You are designing the shaft between a robot's last gear and its drive wheel. Measure everything outward from the mounting face of the gear case:

- 8 to 30 mm: gear, bore 16 mm with a 5 mm keyway. Its teeth, on a 45 mm pitch circle, end at 22 mm.
- 30 to 58 mm: two ball bearings, 20 mm bore, side by side.
- 58.5 to 63.5 mm: lip seal for a 25 mm shaft. The case is packed with grease.
- 72.5 mm: seat of the wheel's 6 mm web, with a 30 mm pilot bore and five M6 screws on a 48 mm circle.

The wheel is 125 mm in diameter, with its middle at 62.5 mm. It carries 570 N, and a turn on the spot can add 340 N sideways at the floor. Torque is 15 N m rated, 30 N m peak.

Quantity: 800 a year.

Diameters that rise from gear to wheel let everything slide on from one end, so I turn the shaft from C45 bar in steps of 16, 20 and 25 mm, with a 62 mm flange made in one piece.

The bearings' inner rings stop at the 25 mm step. The shaft's tip ends 0.5 mm inside the gear, so that an M5 end screw and washer clamp gear and rings against that step. The bearing seat is ground for its fit and the 25 mm neck for the seal's lip.

At the outer bearing, wheel load and side force make 28 N m, or 35 MPa in 20 mm. At peak torque the teeth push with 1.4 kN and bend the 16 mm seat beside the bearing with 22 N m, or 55 MPa. The same torque puts 3.75 kN on an 18 mm key, about 110 MPa on the flank of its seat, which C45 bears.

The flange is 8 mm thick and tapped M6, and a 5 mm long pilot centres the wheel.

The model, in OpenSCAD:

```openscad
// Wheel shaft.

$fn = 180;

WHEEL_W = 32;
TRACK = 445;
ROCKER_X = 160;
GEAR_BORE = 16;
GEAR_AT = 8;
KEY = 5;
KEY_DEPTH = 3;
GEAR_KEY = 18;
BEARING_BORE = 20;
BEARING_W = 14;
BEARING_AT = 30;
LIP_AT = BEARING_AT + 2 * BEARING_W;
HUB_NECK = 25;
HUB_D = 62;
HUB_T = 8;
HUB_PILOT = 30;
HUB_PCD = 48;
HUB_SCREWS = 5;
RIM_WEB = 6;
WHEEL_AT = (TRACK - WHEEL_W) / 2 - ROCKER_X;
HUB_FACE = WHEEL_AT + WHEEL_W - RIM_WEB;
GEAR_KEY_AT = (GEAR_AT + BEARING_AT) / 2;
END_THREAD = 12;
eps = 0.01;

SEAT_R = (GEAR_BORE - 0.02) / 2;
JOURNAL_R = (BEARING_BORE + 0.01) / 2;
PILOT_R = (HUB_PILOT - 0.05) / 2;
SHAFT_TIP = GEAR_AT + 0.5;
SHAFT_TOP = HUB_FACE + RIM_WEB - 1;

// The half section (radius, z) of the shaft.
WHEEL_SHAFT = [
    [SEAT_R - 0.5, SHAFT_TIP],
    [SEAT_R, SHAFT_TIP + 0.5],
    [SEAT_R, BEARING_AT + 0.5],
    [JOURNAL_R - 0.5, BEARING_AT + 0.5],
    [JOURNAL_R, BEARING_AT + 1],
    [JOURNAL_R, LIP_AT],
    [HUB_NECK / 2 - 0.5, LIP_AT],
    [HUB_NECK / 2, LIP_AT + 1],
    [HUB_NECK / 2, HUB_FACE - HUB_T],
    [HUB_D / 2, HUB_FACE - HUB_T],
    [HUB_D / 2, HUB_FACE],
    [PILOT_R, HUB_FACE],
    [PILOT_R, SHAFT_TOP - 1],
    [PILOT_R - 1, SHAFT_TOP]
];

// A cylinder along z, from z0 to z1.
module disc(d, z0, z1) {
    translate([0, 0, z0])
        cylinder(d = d, h = z1 - z0);
}

// A DIN 6885 keyseat in the +x side of a shaft.
module keyseat(d, z, length) {
    translate([d / 2 - KEY_DEPTH, 0, z])
        rotate([0, 90, 0])
            linear_extrude(KEY)
                hull()
                    for (side = [-1, 1])
                        translate([side * (length - KEY) / 2, 0])
                            circle(d = KEY);
}

difference() {
    rotate_extrude()
        polygon(concat([[0, SHAFT_TIP]], WHEEL_SHAFT, [[0, SHAFT_TOP]]));

    disc(5, SHAFT_TIP - eps, SHAFT_TIP + END_THREAD);
    disc(4.2, SHAFT_TIP - eps, SHAFT_TIP + END_THREAD + 3);

    for (k = [0 : HUB_SCREWS - 1])
        rotate([0, 0, k * 360 / HUB_SCREWS])
            translate([HUB_PCD / 2, 0, 0])
                disc(6, HUB_FACE - HUB_T - eps, HUB_FACE + eps);

    keyseat(GEAR_BORE, GEAR_KEY_AT, GEAR_KEY);
}
```
